This part is the armrest and the front leg of a folding chair's right side. Take the datum on the floor under the rear post's axis, with y forward.

- Rear post: 25 mm round, upright at y = 0. The arm is fixed to its front by two 6 mm rivets along y, at heights 578 and 608.
- Front leg: axis at y = 430, standing in a foot cap for 25 mm tube with a 3 mm sole.
- 6 mm rivets through the leg, along y: lower rail at 92 and 110, cross frame at 137, table stay at 377, link at 422, table hinge at 526.
- A foam sleeve, 24 mm bore and 290 long, goes on the rest, whose axis should be 670 to 730 high.

A sitter gets up with 500 N on the middle of the rest. Rain and wet grass are normal, and weight matters. 50,000 a year.

One bent tube can be both rest and leg, which saves a joint at the front corner. I use 6061-T6 aluminium, 25 x 1.2. Taken as a simple beam, the rest carries 500 × 405 / 4 = 51 N·m; over 510 mm³ that is 99 MPa, against a yield of 240.

The rest's axis is at 697. Bends of 50 mm radius, two diameters, leave 305 mm straight for the 290 mm foam.

At the rear the tube turns down beside the post. Its end is pressed flat and cupped round the post through about 150 degrees, so that two rivets 30 mm apart hold it square. The cup runs 8 mm past the upper rivet to give the setting tool room, then swells to round over 30 mm.

The tube is bent soft, cupped, and pierced in the cup only afterwards, since pressing moves the walls. Then it is solution-treated, quenched, set true, aged to T6 and anodised. Ageing alone would leave a soft tube soft. All rivet holes are 6.2 mm.

The part in CadQuery (millimetres):

```python
"""Right arm."""

from math import acos, cos, degrees, pi, radians, sin, sqrt
import cadquery as cq

TUBE = 25
THIN_WALL = 1.2
BEND_R = 50
RIVET = 6
HOLE_PLAY = 0.2
HOLE = RIVET + HOLE_PLAY
HALF_WIDTH = 282.5
DEPTH = 430  # post to front leg
FOOT_FLOOR = 3
ARM_RIVETS, ARM_END = (608, 578), 560
ARM_Z = 697
RAIL_RIVETS = (92, 110)
CUP_LAND, CUP_SWELL = 8, 30  # a cupped end runs on past its inner rivet, for the setting tool, then swells to the round tube
PIVOT_Z = 137
TO_PIVOT = 324
TO_LINK = 135.5
SLOPE = acos(HALF_WIDTH / TO_PIVOT)
CROSS_Z = PIVOT_Z + TO_PIVOT * sin(SLOPE)
LINK = 175
LINK_FOOT = (TO_LINK * cos(SLOPE), CROSS_Z + TO_LINK * sin(SLOPE))
LINK_Z = LINK_FOOT[1] + sqrt(LINK**2 - (HALF_WIDTH - LINK_FOOT[0]) ** 2)
HINGE_Z = 526
STAY_RIVET = 123
UPPER = 108
LOWER = 85
PAST_STRAIGHT = radians(2)
STAY = sqrt(UPPER**2 + LOWER**2 + 2 * UPPER * LOWER * cos(PAST_STRAIGHT))
STAY_Z = HINGE_Z - sqrt(STAY**2 - STAY_RIVET**2)


def cross_holes(heights, y):
    """Drills for rivet holes along y."""
    return (
        cq.Workplane("XZ", origin=(0, y, 0))
        .pushPoints([(0, z) for z in heights])
        .circle(HOLE / 2)
        .extrude(TUBE, both=True)
    )


LEG_HOLES = RAIL_RIVETS + (PIVOT_Z, LINK_Z)
TABLE_HOLES = (STAY_Z, HINGE_Z)


def four_arcs(y, z, points):
    """A closed wire at height z through polar points (radius, angle) about (0, y)."""
    p = [cq.Vector(r * cos(radians(a)), y + r * sin(radians(a)), z) for r, a in points]
    return cq.Wire.assembleEdges(
        [cq.Edge.makeThreePointArc(p[i], p[i + 1], p[(i + 2) % 8]) for i in (0, 2, 4, 6)]
    )


def cupped_end(d, tip, root, mouth):
    """The start of a tube, pressed shut from tip to the height root and cupped round the upright, which is the z axis.
    It swells to the round tube at the height mouth."""
    r = TUBE / 2 + THIN_WALL
    half = degrees((pi * (d - THIN_WALL) / 2 - THIN_WALL) / (2 * r))
    left, right = 90 + half, 90 - half

    def sections(t, radius):
        cup = [
            (r + t, right), (r + t, 90), (r + t, left), (r, left + degrees(t / r)),
            (r - t, left), (r - t, 90), (r - t, right), (r, right - degrees(t / r)),
        ]
        ring = [(radius, a) for a in (10, 90, 170, 180, 190, 270, 350, 0)]
        return [four_arcs(0, root, cup), four_arcs(TUBE, mouth, ring)]

    outer = sections(THIN_WALL, d / 2)
    swell = cq.Workplane(obj=cq.Solid.makeLoft(outer, True))
    hollow = cq.Workplane(obj=cq.Solid.makeLoft(sections(0.05, d / 2 - THIN_WALL), True))
    land = cq.Workplane(obj=cq.Solid.extrudeLinear(outer[0], [], cq.Vector(0, 0, tip - root)))
    return swell.cut(hollow).union(land)


CUP_ROOT = ARM_RIVETS[0] + CUP_LAND
CUP_MOUTH = CUP_ROOT + CUP_SWELL

# The tube's axis (y, z) from the cup's mouth to the foot; the origin is on the floor under the rear post.
arm_way = (
    cq.Workplane("YZ")
    .moveTo(TUBE, CUP_MOUTH)
    .lineTo(TUBE, ARM_Z - BEND_R)
    .tangentArcPoint((BEND_R, BEND_R))
    .lineTo(DEPTH - BEND_R, ARM_Z)
    .tangentArcPoint((BEND_R, -BEND_R))
    .lineTo(DEPTH, FOOT_FLOOR)
)

tube = (
    cq.Workplane("XY", origin=(0, TUBE, CUP_MOUTH))
    .circle(TUBE / 2)
    .circle(TUBE / 2 - THIN_WALL)
    .sweep(arm_way)
)

result = (
    cupped_end(TUBE, ARM_END, CUP_ROOT, CUP_MOUTH)
    .union(tube)
    .cut(cross_holes(ARM_RIVETS, TUBE))
    .cut(cross_holes(LEG_HOLES + TABLE_HOLES, DEPTH))
)
```
